Front half of the lid over a delivery robot's base. Technicians must draw it forward from under a fixed sensor tub. Datum: floor, midway between the drive wheels; x right, y rearward, z up; mm.

- Fixed from above to M4 pillars: (±135, −196), top z 248; (±174, −40), top z 263.
- Bumper lip slides below, top at z 186.5; outline above it 440 wide, front y −252, corners R70.
- Rear lid meets it at y 0, top z 272.
- Sensor tub's underside: z 318. Close the space below it round posts at (±95, −25), 20 diameter, and a computer 140 wide, y −59 to −17.
- Lidar, 62 diameter, rises at y −140; its stand's screws at (±50, −140 ±22) need access.
- Trim plate 328 wide, underside z 256, rear edge y −98, screws at (±150, −122).
- Tow screws at (±136, −155), heads 10 diameter, top z 254.
- Camera looks out at z 224 through a 42 × 26 window.
- 2,000 a year.

The cover has to leave forward, so nothing on it may hook over the tub or the posts. I make it a 3 mm PC-ABS moulding drawn upward; only the camera window needs a side core.

A neck rises to z 317.4, 0.6 mm under the tub. This half of it is open to the rear and slides off round the posts and the computer. Screw wells sink to the four pillars, so every screw is turned from above.

The top is recessed to z 256 for the trim plate. Under the plate lie a 68 mm hole for the lidar, two hand openings of 62 × 66 mm over the stand's screws, and 19 mm holes for the tow screws. Two bosses take the plate's own screws.

At the joint, two tongues 30 mm wide reach 8 mm under the rear lid and keep the two tops level. A 3 mm bar parts the camera window in two.

The model, in CadQuery:

```python
"""Base cover. With the trim plate (the deck) off, its own and the lidar bracket's screws out and the tow screws two turns in, it slides forward from under the sensor tub (the band), and brings lidar and camera with it."""

import math
import cadquery as cq

WALL = 3
DRAFT = 1
SEAM = 0.6
BOW = 2000  # radius of the front face
BUMPER_TRAVEL = 8  # the bumper stands this far ahead of the fixed shells
BASE_PLAN = (220, -260, 70)  # half width, front, corner radius
COVER_PLAN = (BASE_PLAN[0], BASE_PLAN[1] + BUMPER_TRAVEL, BASE_PLAN[2])
COVER_Z = 188
COVER_TOP = 272
BAND_Z = 318
BAND_TOP = 400
COVER_PROFILE = ((-0.5, 180, 0), (2, 215, 150), (16, COVER_TOP, 22))  # inset, height, rounding
WINDOW, WINDOW_BAR = (42, 26, 224), 3  # depth camera window: width, height, z; the bar between its two panes
DECK_W, DECK_REAR, DECK_Z, DECK_T = 330, -97, 256, 2
NECK = (270, 288, 56, 40)  # width, depth, middle y, corner radius
NECK_TOP = BAND_Z - SEAM
NECK_RIM = 23
PLUG_D = 16
PLATE = 3
TRAY_Z = 185
ARM_X = 136
TOW_Y = -155
DECK_PILLAR = 60
COVER_PILLAR = 75
LIDAR_Y = -140
CLEAR = {3: 3.4, 4: 4.5, 5: 5.5, 6: 6.6, 8: 9}
TRAY_TOP = TRAY_Z + PLATE


def both_sides(x, y, z):
    return [(x, y, z), (-x, y, z)]


tow_plug_at = both_sides(ARM_X, TOW_Y, DECK_Z + DECK_T)
cover_screws = both_sides(135, -196, TRAY_TOP + DECK_PILLAR + WALL) + both_sides(174, -40, TRAY_TOP + COVER_PILLAR + WALL)
deck_screws = both_sides(150, -122, DECK_Z + DECK_T)


def holes(body, spots, d, depth=12):
    """Holes along the shanks of screws that stand at spots."""
    for x, y, z in spots:
        body = body.cut(cq.Solid.makeCylinder(d / 2, depth + 0.5, cq.Vector(x, y, z + 0.5), cq.Vector(0, 0, -1)))
    return body


def hull(wall=0):
    """The front half of the solid that the profile sweeps round the plan, wall inside its skin."""
    half, front, r_corner = COVER_PLAN
    core = r_corner - 3
    points = [
        cq.Vector(core, COVER_PROFILE[0][1]),
        *(cq.Vector(i, z) for i, z, _ in COVER_PROFILE),
        cq.Vector(core, COVER_PROFILE[-1][1]),
    ]
    inward = [cq.Vector(b.y - a.y, a.x - b.x).normalized() for a, b in zip(points, points[1:])]
    moved = [
        p + (m + n) * (wall / (1 + m.dot(n)))
        for p, m, n in zip(points, [inward[0], *inward], [*inward, inward[-1]])
    ]

    def section(x, y, heading):
        """The profile at a point of the plan, square to the heading, with its x axis inward."""
        c, s = math.cos(math.radians(heading)), math.sin(math.radians(heading))
        w = cq.Workplane(cq.Plane((x, y, 0), (-s, c, 0), (c, s, 0))).moveTo(moved[0].x, moved[0].y)
        for corner, m, n, (_, _, r) in zip(moved[1:], inward, inward[1:], COVER_PROFILE):
            if not r:
                w = w.lineTo(corner.x, corner.y)
                continue
            angle = m.getAngle(n)
            reach = (r - wall) * math.tan(angle / 2)
            handle = reach - (r - wall) * 4 / 3 * math.tan(angle / 4)
            back, ahead = cq.Vector(m.y, -m.x), cq.Vector(-n.y, n.x)
            start = corner + back * reach
            w = w.lineTo(start.x, start.y).bezier(
                [corner + back * handle, corner + ahead * handle, corner + ahead * reach],
                includeCurrent=True,
            )
        return w.lineTo(moved[-1].x, moved[-1].y).close()

    # the bowed front meets the round corners at this angle
    turn = math.asin((half - r_corner) / (BOW - r_corner))
    corner_y = front + BOW - (BOW - r_corner) * math.cos(turn)
    bow_x, bow_y = BOW * math.sin(turn), front + BOW - BOW * math.cos(turn)
    turn = math.degrees(turn)
    corner_axis = (r_corner, 0), (r_corner, 1)

    inset = core - 7  # the middle block overlaps the swept rim
    return (
        cq.Workplane("XY")
        .box(2 * (half - inset), -front - inset, moved[-1].y - moved[0].y, centered=(True, False, False))
        .translate((0, front + inset, moved[0].y))
        .union(section(-half, 0, -90).extrude(-corner_y))
        .union(section(-half, corner_y, -90).revolve(90 - turn, *corner_axis))
        .union(section(-bow_x, bow_y, -turn).revolve(2 * turn, (BOW, 0), (BOW, 1)))
        .union(section(bow_x, bow_y, turn).revolve(90 - turn, *corner_axis))
        .union(section(half, corner_y, 90).extrude(-corner_y))
    )


def wells(body, screws, d, depth, wall):
    """Sinks a drafted screw well down to each screw's head."""
    r = d / 2 + wall
    for x, y, z in screws:
        body = body.cut(cq.Solid.makeCone(r, r + depth * math.tan(math.radians(DRAFT)), depth, cq.Vector(x, y, z - wall)))
    return body


def deck_outline(grow, z):
    outline = cq.Sketch().rect(DECK_W + 2 * grow, 200 + 2 * grow).vertices().fillet(16 + grow)
    return cq.Workplane("XY", origin=(0, DECK_REAR - 100, z)).placeSketch(outline)


def neck_outline(inset, z):
    outline = cq.Sketch().rect(NECK[0] - 2 * inset, NECK[1] - 2 * inset).vertices().fillet(NECK[3] - inset)
    return cq.Workplane("XY", origin=(0, NECK[2], z)).placeSketch(outline)


def cover_body(wall):
    body = (
        hull(wall)
        .cut(deck_outline(wall, DECK_Z - wall).extrude(30, taper=-3))
        .union(neck_outline(wall, COVER_TOP - 8).extrude(NECK_TOP - wall - COVER_TOP + 8, taper=2))
    )
    return wells(body, cover_screws, 10, 30, wall)


def cover():
    """Front half of the base's cover, with half of the neck."""
    body = cover_body(0).cut(cover_body(WALL))
    body = body.cut(neck_outline(NECK_RIM, BAND_Z - 5).extrude(10))
    body = holes(body, cover_screws, CLEAR[4], 5)
    room = (
        cq.Workplane("XY")
        .box(600, 300 - SEAM / 2, BAND_TOP - COVER_Z, centered=(True, False, False))
        .translate((0, -300, COVER_Z))
    )
    return body.intersect(room)


# tongues under the rear cover
tongues = (
    cq.Workplane("XY", origin=(0, 0, COVER_TOP - WALL))
    .pushPoints([(-165, 0), (165, 0)])
    .rect(30, 16)
    .extrude(-2.5)
    .edges("|Z")
    .fillet(3)
)

width, height, window_z = WINDOW
pane_x = (width + WINDOW_BAR) / 4
window = (
    cq.Workplane("XZ", origin=(0, -230, window_z))
    .pushPoints([(-pane_x, 0), (pane_x, 0)])
    .rect((width - WINDOW_BAR) / 2, height)
    .extrude(80)
    .edges("|Y")
    .fillet(4)
)

lidar_hole = cq.Workplane("XY", origin=(0, LIDAR_Y, DECK_Z)).circle(34).extrude(-WALL)

# hand holes under the deck
hand_holes = (
    cq.Workplane("XY", origin=(0, LIDAR_Y, DECK_Z))
    .pushPoints([(-72, 0), (72, 0)])
    .rect(62, 66)
    .extrude(-WALL)
    .edges("|Z")
    .fillet(6)
)

body = cover().union(tongues).cut(window).cut(lidar_hole).cut(hand_holes)
for x, y, z in deck_screws:
    body = body.union(cq.Workplane(obj=cq.Solid.makeCone(2.9, 3, 6, cq.Vector(x, y, z - DECK_T - WALL - 6))))
body = holes(body, deck_screws, 2.3)
body = holes(body, tow_plug_at, PLUG_D + 3, DECK_T + WALL)

result = body
```
